The hollow 25 mm shaft of a stacker's tiller turns in this part, in two sealed ball bearings of 47 x 12 mm. From the shaft's axis and the top of the steel shelf that it stands on, the shelf has M6 threads on an 85 circle at 60, 120, 240 and 300°, a fixed ring with a 102 bore surrounds the foot, and the tiller's base passes at 148; a centring spring needs the last 42 below that. The spring's leg pulls with up to 223 N on a 6 mm dowel that stands up from the part, 30 ahead of the axis, and an operator may pull with 300 N at 709 up. Indoors; 200 a year.

The farther apart the bearings, the smaller their load, so the housing uses all the height that the spring leaves: 106 mm, with a bearing in each end. Their middles are then 94 apart. The operator's 300 N, 609 mm above the upper bearing, puts 2.2 kN on that one and 1.9 on the lower.

It is round, so I turn it from 6061 bar, which is light and needs no paint indoors. The seats are 46.98, for a press fit. Between them the bore is 42, and the steps of 2.5 mm stop both bearings.

The flange is 100 across, just inside the ring, and 10 thick. The body is 72: its wall takes the dowel's reamed hole, 15 deep, with 3 mm of metal outside it, and the M6 heads still clear it by 1.5. Flange and dowel holes are drilled in a jig.

The part in build123d (millimetres):

```python
"""Tiller housing."""

import math
from build123d import *

TOP = Plane.XY
FRONT = Plane.XZ
Y = Vector(0, 1, 0)
Z = Vector(0, 0, 1)
CLEAR = {3: 3.4, 4: 4.5, 5: 5.5, 6: 6.6, 8: 9, 10: 11, 12: 13.5, 16: 17.5}  # ISO 273 clearance holes
DOWEL_HOLE = {6: 5.98, 8: 7.98, 12: 11.98}  # reamed under size for m6 dowels; the spring's is a hardened one, ISO 8734


def sin(degrees):
    return math.sin(math.radians(degrees))


def cos(degrees):
    return math.cos(math.radians(degrees))


def tan(degrees):
    return math.tan(math.radians(degrees))


def ring(r, angles, u=0, v=0):
    """Places on a circle about (u, v)."""
    return [(u + r * cos(a), v + r * sin(a)) for a in angles]


SHELF_Z = 730
TILLER_SHELF_T = 12
HOUSING_Z, HOUSING_TOP, HOUSING_D, HOUSING_FLANGE, HOUSING_HOLES = SHELF_Z + TILLER_SHELF_T, 848, 72, 100, ring(42.5, (60, 120, 240, 300))
BEARING_D = 47
BEARING_W = 12
CENTRING_PIN_D = 6
FIXED_PIN = (0, -30)
FIXED_PIN_SEAT = 15


def level(view, at):
    """The plane of that view through a coordinate."""
    return view.offset(-at if view is FRONT else at)


def outline(corners):
    """A sketch through corners (u, v), or (u, v, radius) where they are rounded."""
    turn = sum(a[0] * b[1] - a[1] * b[0] for a, b in zip(corners, corners[1:] + corners[:1]))
    with BuildSketch() as sketch:
        Polygon(*[c[:2] for c in (corners if turn > 0 else corners[::-1])], align=None)
        for u, v, *r in corners:
            if r and r[0] > 0:
                fillet(sketch.vertices().sort_by_distance((u, v, 0))[0], r[0])
    return sketch.sketch


def pad(sketch, view, span, mode=Mode.ADD):
    """Extrudes a sketch of that view between two coordinates."""
    a, b = sorted(span)
    extrude(level(view, a) * sketch, b - a, dir=Y if view is FRONT else view.z_dir, mode=mode)


def bosses(d, view, places, span, mode=Mode.ADD):
    with BuildSketch() as circles:
        with Locations(*places):
            Circle(d / 2)
    pad(circles.sketch, view, span, mode)


def holes(d, view, places, span):
    bosses(d, view, places, span, Mode.SUBTRACT)


def spin(profile, mode=Mode.ADD):
    """Revolves a profile of (radius, z) about z."""
    revolve(FRONT * outline(profile), Axis.Z, mode=mode)


def dowel_seat(d, depth, at, way):
    """A blind reamed hole, with the drill's point."""
    r = DOWEL_HOLE[d] / 2
    revolve(Plane(at, z_dir=way) * (FRONT * outline([(0, 0), (r, 0), (r, depth), (0, depth + r * tan(31))])), Axis(at, way), mode=Mode.SUBTRACT)


HOUSING_H, HOUSING_SEAT = HOUSING_TOP - HOUSING_Z, BEARING_D - 0.02
TILLER_HOUSING = [(BEARING_D / 2 + 0.5, 0), (HOUSING_FLANGE / 2, 0), (HOUSING_FLANGE / 2, 10), (HOUSING_D / 2, 10), (HOUSING_D / 2, HOUSING_H - 1), (HOUSING_D / 2 - 1, HOUSING_H), (BEARING_D / 2 + 0.5, HOUSING_H), (HOUSING_SEAT / 2, HOUSING_H - 0.5),
                  (HOUSING_SEAT / 2, HOUSING_H - BEARING_W), (21, HOUSING_H - BEARING_W), (21, BEARING_W), (HOUSING_SEAT / 2, BEARING_W), (HOUSING_SEAT / 2, 0.5)]

with BuildPart() as part:
    spin(TILLER_HOUSING)
    holes(CLEAR[6], TOP, HOUSING_HOLES, (0, 10))
    dowel_seat(CENTRING_PIN_D, FIXED_PIN_SEAT, (*FIXED_PIN, HOUSING_H), -Z)

result = part.part
```
